- Turns an M5 clamping screw with bare fingers, up to 1 N m, and ends the screw's travel by landing on a plastic lug.
- Datum: the lug's face, with the knob tight. Heights are outward, along the screw's axis.
- Screw: 5 mm plain shank; hexagon head 8 across flats, from 3.5 to 7 high. The knob must turn it and never come off.
- Lug: flat pad about 11.5 wide at the axis, longer along the run, with a 6.4 hole for the screw's nut.
- A frame 5.5 high starts 10.5 from the axis, on one side.
- The next knob's axis is 41 away, beyond that frame.
- Free height: 30.
- Indoors, -25 to +60 °C, UL 94 V-0, yellow.
- 160,000 a year.

Fingers need a wide rim, and the frame is only 10.5 mm from the axis, so the rim has to pass over it. A hub 6.5 mm high lifts the rim 1 mm clear. The rim can then be about 26.6 mm across, where 1 N m takes 75 N at the edge, and 14 mm stays free to the next knob. Twelve rounded facets give grip.

I mould flame-retardant ABS straight over the screw's head. The hexagon carries the torque, the plastic beneath and above it holds the knob on, and nobody has to fit 160,000 knobs to their screws.

A solid lump would sink as it cools. The face therefore has a hexagonal pocket with six more round it, and the back is cored between six 1.2 mm ribs. That leaves 1.5 mm over the head.

The hub's middle is sunk 0.8 mm, so the mould seals on plain shank. A ring groove round it leaves only the hub's outer ring, from 12 mm across outward, to land on the lug, clear of the nut's hole.

CAD program (FreeCAD, mm):

```python
"""Knob."""

import math
import FreeCAD as App
import Part
from FreeCAD import Vector

ROOT_R = 0.6
KNOB_D, KNOB_FACETS, RIM_HEIGHT, FACET_R, RIM_R = 27, 12, 8, 5, 0.8
HUB_D, HUB_HEIGHT = 16, 6.5
KNOB_HEIGHT = HUB_HEIGHT + RIM_HEIGHT
KNOB_DRAFT, KNOB_RIBS, KNOB_RIB = 1, 6, 1.2
DISH_D, DISH_FLOOR_D, DISH_DEPTH = 20, 14.6, 2
HEX_POCKET, POCKET_RING_D = 6.4, 13.6
BACK_D, GROOVE_INNER_D, GROOVE_OUTER_D = 22, 8.4, 12
FACE_DEPTH, BACK_DEPTH, GROOVE_DEPTH = 4, 4.5, 2
SHUT_OFF = 0.8  # the hub's middle is sunk, so that the mould seals on plain shank
THREAD = 5
SCREW_LENGTH = 18
POINT_ANGLE, POINT_FLAT, POINT_D = 45, 0.3, 3  # a chamfer leads from the point to the thread
POINT_LENGTH = (POINT_D - POINT_FLAT) / 2 / math.tan(math.radians(POINT_ANGLE / 2))
HEAD_FLATS, HEAD_HEIGHT, HEAD_SEAT = 8, 3.5, 3.5  # head buried in the hub


def bars(count, width, z, height, draft):
    """Bars across the axis, evenly turned, that narrow by the draft from their width at z."""
    start = width / 2
    end = start - abs(height) * math.tan(math.radians(draft))
    x = -KNOB_D / 2
    profile = Part.makePolygon([
        Vector(x, -start, z), Vector(x, start, z),
        Vector(x, end, z + height), Vector(x, -end, z + height), Vector(x, -start, z),
    ])
    bar = Part.Face(profile).extrude(Vector(KNOB_D, 0, 0))
    return [bar.rotated(Vector(), Vector(0, 0, 1), i * 180 / count) for i in range(count)]


def prism(sides, flats, z, height, draft):
    """A regular prism, given its width over flats at z; each bar makes two opposite sides."""
    solid, *others = bars(sides // 2, flats, z, height, draft)
    for bar in others:
        solid = solid.common(bar)
    return solid


def cone(diameter, z, height, draft):
    """A round core that narrows by the draft from its diameter at z."""
    end = diameter / 2 - abs(height) * math.tan(math.radians(draft))
    return Part.makeCone(diameter / 2, end, abs(height), Vector(0, 0, z), Vector(0, 0, height))


def screw_blank():
    """The screw as it goes into the mould, its thread drawn as a plain cylinder."""
    foot = POINT_LENGTH - SCREW_LENGTH
    head = prism(6, HEAD_FLATS, 0, HEAD_HEIGHT, 0)
    profile = Part.makePolygon([
        Vector(0, 0, 0), Vector(0, 0, -SCREW_LENGTH), Vector(POINT_FLAT / 2, 0, -SCREW_LENGTH),
        Vector(POINT_D / 2, 0, foot), Vector(THREAD / 2, 0, foot + (THREAD - POINT_D) / 2),
        Vector(THREAD / 2, 0, 0), Vector(0, 0, 0),
    ])
    shank = Part.Face(profile).revolve(Vector(), Vector(0, 0, 1), 360)
    return head.fuse(shank)


dish_floor = KNOB_HEIGHT - DISH_DEPTH

# Faceted rim with a dished face, on a round hub
knob = prism(KNOB_FACETS, KNOB_D * math.cos(math.pi / KNOB_FACETS), HUB_HEIGHT, RIM_HEIGHT, KNOB_DRAFT)
corners = [e for e in knob.Edges if abs(e.Vertexes[0].Z - e.Vertexes[-1].Z) > 1]
knob = knob.makeFillet(FACET_R, corners)
brim = [e for e in knob.Edges if all(v.Z > KNOB_HEIGHT - 0.001 for v in e.Vertexes)]
knob = knob.makeFillet(RIM_R, brim)
knob = knob.cut(Part.makeCone(DISH_FLOOR_D / 2, DISH_D / 2, DISH_DEPTH, Vector(0, 0, dish_floor)))

# The back is cored between six ribs, and the hub has a ring groove
back_ribs = bars(KNOB_RIBS // 2, KNOB_RIB, HUB_HEIGHT, BACK_DEPTH, -KNOB_DRAFT)
knob = knob.cut(cone(BACK_D, HUB_HEIGHT, BACK_DEPTH, KNOB_DRAFT).cut(back_ribs))
slope = math.tan(math.radians(KNOB_DRAFT))
hub_foot = HUB_D / 2 - HUB_HEIGHT * slope
hub_top = HUB_HEIGHT + BACK_DEPTH + 1  # runs on into the solid rim above the coring
knob = knob.fuse(Part.makeCone(hub_foot, hub_foot + hub_top * slope, hub_top))
groove = cone(GROOVE_OUTER_D, 0, GROOVE_DEPTH, KNOB_DRAFT).cut(
    cone(GROOVE_INNER_D, 0, GROOVE_DEPTH, -KNOB_DRAFT)
)
knob = knob.cut(groove)
knob = knob.cut(Part.makeCylinder((GROOVE_INNER_D + GROOVE_OUTER_D) / 4, SHUT_OFF))

# A hexagonal pocket in the face, and six round it
knob = knob.cut(prism(6, HEX_POCKET, dish_floor, -FACE_DEPTH, KNOB_DRAFT))
hex_wall = prism(6, HEX_POCKET + 2 * KNOB_RIB, dish_floor, -FACE_DEPTH, -KNOB_DRAFT)
face_ribs = bars(KNOB_RIBS // 2, KNOB_RIB, dish_floor, -FACE_DEPTH, -KNOB_DRAFT)
face_pockets = cone(POCKET_RING_D, dish_floor, -FACE_DEPTH, KNOB_DRAFT).cut(hex_wall).cut(face_ribs)
knob = knob.cut(face_pockets)

floors = (GROOVE_DEPTH, dish_floor - FACE_DEPTH, HUB_HEIGHT + BACK_DEPTH)
roots = [e for e in knob.Edges if all(round(v.Z, 3) in floors for v in e.Vertexes)]
knob = knob.makeFillet(ROOT_R / 2, roots)

# Moulded over the screw's head, whose flats carry the torque
knob = knob.cut(screw_blank().translated(Vector(0, 0, HEAD_SEAT)))

result = knob
Part.show(result)
```
